- Fixes a graduated dial on the handwheel hub it turns on; eased by fingers each time the dial is set to zero.
- It goes radially through the dial's own hub: 56 mm outside, 42 mm bore, M5 thread through the 7 mm wall. Its tip meets the inner hub, 41.96 mm across.
- Beside the screw's axis, the dial's rim starts 9 mm away on one side and the handwheel's face 7.3 mm away on the other.
- It must stay inside the rim's 43 mm radius when tight.
- Only the dial's own drag has to be held.
- Oil and coolant.
- 400 a year.

From the inner hub at 21 mm radius to the rim's 43 mm there are 22 mm for the whole screw. I use 21: 12 mm of M5 thread and a head 9 mm high. Tight, the head's underside stands 5 mm off the dial's hub, so the tip always bears before the head can touch.

The head is 9 mm across. That leaves 2.8 mm to the handwheel and 4.5 mm to the rim, and fingertips reach it from outside. Fingers wet with oil or coolant would slip on a smooth head, so it has a straight knurl of 0.8 mm pitch between its chamfers. The blank is turned slightly smaller, and the knurl raises it to 9 mm.

It only has to hold a loose ring, so free-cutting steel is strong enough, and screw and head are turned together from bar. A relief 2 mm wide under the head gives the threading tool its run-out. Nickel keeps a part that is touched daily from rusting.

The model, in CadQuery:

```python
"""Thumb screw."""

import cadquery as cq

THREAD_D = 5
PITCH = 0.8
EDGE = 0.5
THUMB_D = 9
THUMB_H = 9
THUMB_L = 12
KNURL_GROOVES = 35  # 0.8 mm pitch round the head
KNURL_DEPTH = 0.3

shaft = (
    cq.Workplane("XY", origin=(0, 0, -THUMB_L))
    .circle(THREAD_D / 2)
    .extrude(THUMB_L)
    .edges("%CIRCLE and <Z")
    .chamfer(EDGE)
)

# The groove in which the thread ends at the shoulder
width = max(2, 1.6 * PITCH)
root = THREAD_D - 1.5 * PITCH
relief = (
    cq.Workplane("XY", origin=(0, 0, -width))
    .circle(THREAD_D / 2 + 1)
    .circle(root / 2)
    .extrude(width)
)

head = (
    cq.Workplane("XY")
    .circle(THUMB_D / 2)
    .extrude(THUMB_H)
    .edges("%CIRCLE")
    .chamfer(EDGE)
)

# The straight knurl gives wet fingers a hold, and runs out in the head's chamfers
knurl = (
    cq.Workplane("XY")
    .polarArray(THUMB_D / 2, 0, 360, KNURL_GROOVES)
    .polygon(4, 2 * KNURL_DEPTH)
    .extrude(THUMB_H)
)

screw = shaft.cut(relief).union(head.cut(knurl))

result = screw
```
